A small motor gives a machine tool its rapid travel, through one belt to the feed shaft. Needed: the driven pulley, 60 a year.
- Motor: 0.75 kW at 1,400 rpm, both ways, with an SPZ pulley of 63 mm datum diameter. The feed shaft should turn at about 880 rpm.
- Shaft: 28 mm, made 27.96 mm to run in its bushes, plain, and may be cross-drilled.
- Datum: the inner end of the shaft's bronze bush, 36 mm across. The belt runs 22 mm from it.
- The pulley also locates the shaft: it bears on the bush's end and takes light thrust.
- Room: 42 mm from the datum to an oil dam, and 56 mm of radius.
- Oil mist. The belt must stay dry, so nothing may fling oil onto it from a loose fit.

A ratio of 1,400 / 880 asks for a 100 mm datum diameter, so the rim is 104 mm across and 16 wide. That leaves 4 mm of radius free.

The torque is 750 / 92.4 = 8.1 N m. A 6 mm cross pin carries it at the shaft's surface: 8.1 / 0.028 = 290 N on each side, 10 MPa in shear. That leaves plenty for starts and reversals. The pin also fixes the pulley along the shaft, which a key would not, and this pulley has to hold the shaft in place.

So the hub runs 14 mm beyond the rim and ends at the bush. At 44 mm diameter it covers the bush's whole end and hides a 40 mm pin. The pin sits 7 mm from the hub's end, clear of the rim.

The part is small and round, so I turn it from continuous-cast iron bar, which needs no pattern and runs well against bronze. The pin hole is reamed.

The groove has an angle of 38°, as SPZ asks at this diameter, and is 8.5 mm wide at the datum diameter. At 36° its sides would be too steep, and would press mostly on the belt's top edges. The bore is 27.98 mm, which leaves 0.02 mm of play on the shaft and still slides on. A plain 28 mm bore would leave 0.04 mm, a loose fit in the oil mist.

The part in build123d (millimetres):

```python
"""Feed pulley. z = 0 in the middle of the belt; the hub meets the bush's end, the brief's datum, at z = -22."""

import math
from functools import cache
from build123d import *

X = Vector(1, 0, 0)
Z = Vector(0, 0, 1)
RUN = 0.04  # play of a running fit: the shaft is made this much under its seat
SLIP = 0.02  # play of a sliding fit
LEAD_IN = 0.5
SEAT = 28
BUSH_L = 26
PIN_D = 6
PIN_HUB = 44
FEED_PULLEY = 100
BELT_PITCH = 12
TRUNK_LEFT = -660
RAPID_BELT_X = -612
IRON = "cast iron"
BRIGHT = "steel"
ADD = Mode.ADD
CUT = Mode.SUBTRACT
ORIGIN = Vector(0, 0, 0)
PIECES, MAKERS, TEETH = {}, {}, {}


def made(name, material, finish, teeth=None, **more):
    """Enters a made piece in the parts list."""
    return listed(name, {"folder": name.lower().replace(" ", "_").replace("-", "_"), "material": material, "finish": finish, **more}, teeth)


def listed(name, entry, teeth=None):
    def enter(maker):
        PIECES[name], MAKERS[name], TEETH[name] = entry, cache(maker), teeth
        return MAKERS[name]
    return enter


def along(at, axis):
    """The place at a point whose z runs along the axis."""
    return Location(Plane(at, x_dir=X if abs(axis.Z) > 0.99 else Z - axis * axis.Z, z_dir=axis))


def outline(corners):
    """A sketch from corners (u, v) or (u, v, radius)."""
    with BuildSketch(mode=Mode.PRIVATE) as sketch:
        points = [c[:2] for c in corners]
        area = sum(a[0] * b[1] - a[1] * b[0] for a, b in zip(points, points[1:] + points[:1]))
        Polygon(*(points if area > 0 else points[::-1]), align=None)
        rounded = [c for c in corners if len(c) > 2 and c[2]]
        for radius in sorted({r for *_, r in rounded}):
            fillet([min(sketch.vertices(), key=lambda p: math.dist((p.X, p.Y), (u, v))) for u, v, r in rounded if r == radius], radius)
    return sketch.sketch


def boss(places, axis, d, length, mode=ADD):
    """Cylinders that start at the places and run along the axis."""
    with Locations(*[along(p, axis) for p in (places if isinstance(places, list) else [places])]):
        Cylinder(d / 2, length, align=(Align.CENTER, Align.CENTER, Align.MIN), mode=mode)


def bore(places, axis, d, length):
    boss(places, axis, d, length, CUT)


def spun(profile, at=ORIGIN, axis=Z, mode=ADD):
    """A profile of (radius, height) or (radius, height, corner radius), revolved."""
    revolve(along(at, axis) * (Plane.XZ * outline(profile)), Axis(at, axis), mode=mode)


def round_bore(span, d=SEAT):
    """A bore on z with a lead-in at each end."""
    (start, end), r = span, d / 2
    spun([(0, start), (r + LEAD_IN, start), (r, start + LEAD_IN), (r, end - LEAD_IN), (r + LEAD_IN, end), (0, end)], mode=CUT)


def pin_holes(*heights):
    bore([(-60, 0, z) for z in heights], X, PIN_D, 120)


def vee_rim(d, count):
    """An SPZ pulley rim of datum diameter d, centred on z = 0. Its grooves are 8.5 wide at d, with an angle of 38 degrees, or 34 up to d = 80."""
    r, half, slope = d / 2 + 2, (count - 1) * BELT_PITCH / 2 + 8, math.tan(math.radians(19 if d > 80 else 17))
    top, floor = 4.25 + 2 * slope, 4.25 - 9 * slope
    grooves = [(r - deep, (k - (count - 1) / 2) * BELT_PITCH + z) for k in range(count) for deep, z in ((0, -top), (11, -floor), (11, floor), (0, top))]
    spun([(0, -half), (r, -half), *grooves, (r, half), (0, half)])


FEED_PULLEY_HUB = RAPID_BELT_X - TRUNK_LEFT - BUSH_L


@made("Feed pulley", IRON, BRIGHT)
def make_feed_pulley():
    with BuildPart() as pulley:
        vee_rim(FEED_PULLEY, 1)
        boss(ORIGIN, -Z, PIN_HUB, FEED_PULLEY_HUB)
        round_bore((-FEED_PULLEY_HUB, 8), SEAT - RUN + SLIP)  # slides on the shaft without a loose fit
        pin_holes(7 - FEED_PULLEY_HUB)
    return pulley.part


result = make_feed_pulley()
```
